Please design the middle of a servomotor's body. It holds the stator core, takes its 73 N m and carries off about 300 W without a fan. Datum is the motor axis, with angles from +x.

The core is 179.72 mm across and 96 long, bonded in. One tab on it, 8 wide and reaching 93 mm radius, sits at 65°, or at 115° if the core is turned end for end. Two 6 mm spring pins, 100 long, centred at 92.66 mm radius at -65° and -115°, must be gripped here and bite the core's rim to earth it.

An end casting meets each face. Its outline is a square 192 across whose corners are stepped in to 65 mm from both axes, and its lugs, 179.96 across, reach 3.7 mm inside and must clear the core by 0.5 mm. Four M8 bolts pass at (-86, 55) and each quarter turn. We build 6,000 a year.

Everything this part needs runs straight along the axis, so it is an extruded 6063-T6 profile, sawn, faced and bored. Aluminium also carries the heat out.

The length is 105 mm: the core leaves 4.5 mm at each end, and the lugs 0.8 mm of that. Bonded hot, the bore stays stretched to 180 mm (it is cut 0.13 mm smaller), which leaves 0.14 mm a side for adhesive, 6 mm of wall at the middle of the flats and 4.4 mm, the least, at the stepped corners.

The tab grooves and pin ports lie between the two, where the wall is thicker and at least 9 mm stays behind them. There are two tab grooves, at 65° and 115°, so the core goes in either way round. Each port opens to the bore by a 3.5 mm slit, narrower than the pin, so the pin stays captive while it touches the sheets.

Eight 10 mm channels, mirrored in pairs, let the four bolts pass whichever end leads. They keep 5 mm of wall to the outside. Both bore mouths have a 0.5 mm lead-in for the lugs.

The model, in CadQuery:

```python
"""Stator jacket."""

import cadquery as cq

HALF = 96
ARM_HALF = 65
ARM_R = 5
STEP_R = 6
EDGE_BREAK = 0.3  # on the cut edges that a hand meets
JACKET_L = 105
LEAD_IN = 0.5
TIE = (-86, 55)
JACKET_BORE = 180
CHANNEL_D = 10
CHANNELS = (TIE, (TIE[0], -TIE[1]))
BOND_LINE = 0.14
STATOR_D = JACKET_BORE - 2 * BOND_LINE
TAB = (8, 3)  # width, height
TAB_ANGLE = 65
TAB_PLAY = 0.15
EARTH_PIN = (6, 0.75, 100)  # diameter, wall, length
PIN_BITE = 0.2
PIN_RADIUS = (STATOR_D + EARTH_PIN[0]) / 2 - PIN_BITE
PIN_ANGLES = (-TAB_ANGLE, TAB_ANGLE - 180)
PORT_MOUTH = 3.5


def arm(x, y):
    return cq.Workplane("XY").box(x, y, JACKET_L, centered=(True, True, False)).edges("|Z").fillet(ARM_R)


def tab(angle, play=0):
    """The tab that keys a stator lamination in the jacket; with play, its groove."""
    half, foot, tip = TAB[0] / 2 + play, JACKET_BORE / 2 - 2, JACKET_BORE / 2 + TAB[1] + 3 * play
    return (
        cq.Workplane("XY")
        .box(tip - foot, 2 * half, JACKET_L, centered=(False, True, False))
        .edges("|Z and >X")
        .fillet(1)
        .translate((foot, 0, 0))
        .rotate((0, 0, 0), (0, 0, 1), angle)
    )


def port_mouth(angle):
    """The slit through which an earthing pin reaches the core."""
    foot = JACKET_BORE / 2 - 2
    return (
        cq.Workplane("XY")
        .box(PIN_RADIUS - foot, PORT_MOUTH, JACKET_L, centered=(False, True, False))
        .translate((foot, 0, 0))
        .rotate((0, 0, 0), (0, 0, 1), angle)
    )


def port(angle):
    return (
        cq.Workplane("XY")
        .center(PIN_RADIUS, 0)
        .circle(EARTH_PIN[0] / 2)
        .extrude(JACKET_L)
        .rotate((0, 0, 0), (0, 0, 1), angle)
    )


jacket = (
    arm(2 * HALF, 2 * ARM_HALF)
    .union(arm(2 * ARM_HALF, 2 * HALF))
    .edges("|Z")
    .edges(cq.selectors.BoxSelector((-ARM_HALF - 1, -ARM_HALF - 1, 0), (ARM_HALF + 1, ARM_HALF + 1, JACKET_L)))
    .fillet(STEP_R)
    .faces("<Z or >Z")
    .edges()
    .chamfer(EDGE_BREAK)
)

# bore, with a lead-in at both ends
jacket = (
    jacket.cut(cq.Workplane("XY").circle(JACKET_BORE / 2).extrude(JACKET_L))
    .edges(cq.selectors.RadiusNthSelector(-1))
    .chamfer(LEAD_IN)
)

channels = [p for x, y in CHANNELS for p in ((x, y), (-x, y), (y, x), (y, -x))]
jacket = jacket.cut(cq.Workplane("XY").pushPoints(channels).circle(CHANNEL_D / 2).extrude(JACKET_L))

for angle in (TAB_ANGLE, 180 - TAB_ANGLE):
    jacket = jacket.cut(tab(angle, TAB_PLAY))
for angle in PIN_ANGLES:
    jacket = jacket.cut(port(angle).union(port_mouth(angle)))

result = jacket
```
